A robot's supply box needs a removable panel that carries its connectors and keeps out spray. One per robot, 800 a year.

Positions are from the centre of the box's window, seen from inside, x right, y up.

- The window is 476 × 146 mm, in a welded frame with twelve M6 threads: at x = 0, ±125 and ±250 with y = ±85, and at (±250, 0). A 1 mm rubber gasket lies between.
- The box leaves 534 × 203 mm for the panel.
- Power socket at (0, -30): body 111 × 34 mm, four M4 screws 130 × 32 mm apart.
- Signal socket at (120, -30): body 26 mm round, four M4 screws 32 mm square.
- Air union at (-200, 40): G1/4 thread, with its own nut.
- Both sockets bring their own flange seals and are fitted from outside.
- Plugs are pushed in and pulled out by hand.

A flat panel with cut openings is a laser job, so it is S235 sheet, painted against the spray. At 524 × 194 mm it covers the window by 24 mm all round, enough for the gasket and its screws, and still drops into the box with at least 4 mm to spare.

The sheet is 4 mm thick so that the eight M4 threads can be tapped straight into it, with nearly six turns each. The sockets then go on from outside without loose nuts behind.

The openings give the connectors little play: 113 × 36 mm for the power socket, 27 mm for the signal socket and 13.5 mm for the air union. Twelve 6.6 mm holes take the panel's screws, no more than 125 mm apart, to press the gasket evenly. The open edges are broken by 0.3 mm, which helps the paint to hold and protects hands.

The model, in CadQuery:

```python
"""Socket plate, seen from inside: x right, y up. The window's centre lies at (0, 120), the outer face at z = 0."""

import cadquery as cq

CLEAR = {4: 4.5, 5: 5.5, 6: 6.6, 8: 9, 10: 11, 12: 13, 16: 17.5}
SOCKET_T = 4


def corners(w, h, centre=(0, 0)):
    return [(centre[0] + i * w / 2, centre[1] + j * h / 2) for i, j in ((1, 1), (-1, 1), (-1, -1), (1, -1))]


def oblong(w, h, r, centre=(0, 0)):
    """A plate-thick rectangle with round corners."""
    return cq.Workplane("XY").center(*centre).rect(w, h).extrude(SOCKET_T).edges("|Z").fillet(r)


EDGE_BREAK = 0.3
POWER_AT, SIGNAL_AT, AIR_AT = (0, 90), (120, 90), (-200, 160)
POWER_HOLES, SIGNAL_HOLES = corners(130, 32, POWER_AT), corners(32, 32, SIGNAL_AT)
PANEL_AT = (0, 120)
PANEL_HOLES = [(y, PANEL_AT[1] + z) for y in range(-250, 251, 125) for z in (-85, 0, 85) if z or abs(y) == 250]

result = (
    oblong(524, 194, 6, PANEL_AT)
    .cut(oblong(113, 36, 3, POWER_AT))
    .faces(">Z")
    .workplane(origin=(0, 0, 0))
    .pushPoints([SIGNAL_AT])
    .hole(27)
    .pushPoints([AIR_AT])
    .hole(13.5)
    .pushPoints(PANEL_HOLES)
    .hole(CLEAR[6])
    .faces("|Z")
    .edges()
    .chamfer(EDGE_BREAK)
)

# M4 threads, right through the plate
result = (
    result.faces(">Z")
    .workplane(origin=(0, 0, 0))
    .pushPoints(POWER_HOLES + SIGNAL_HOLES)
    .hole(4)
)
```
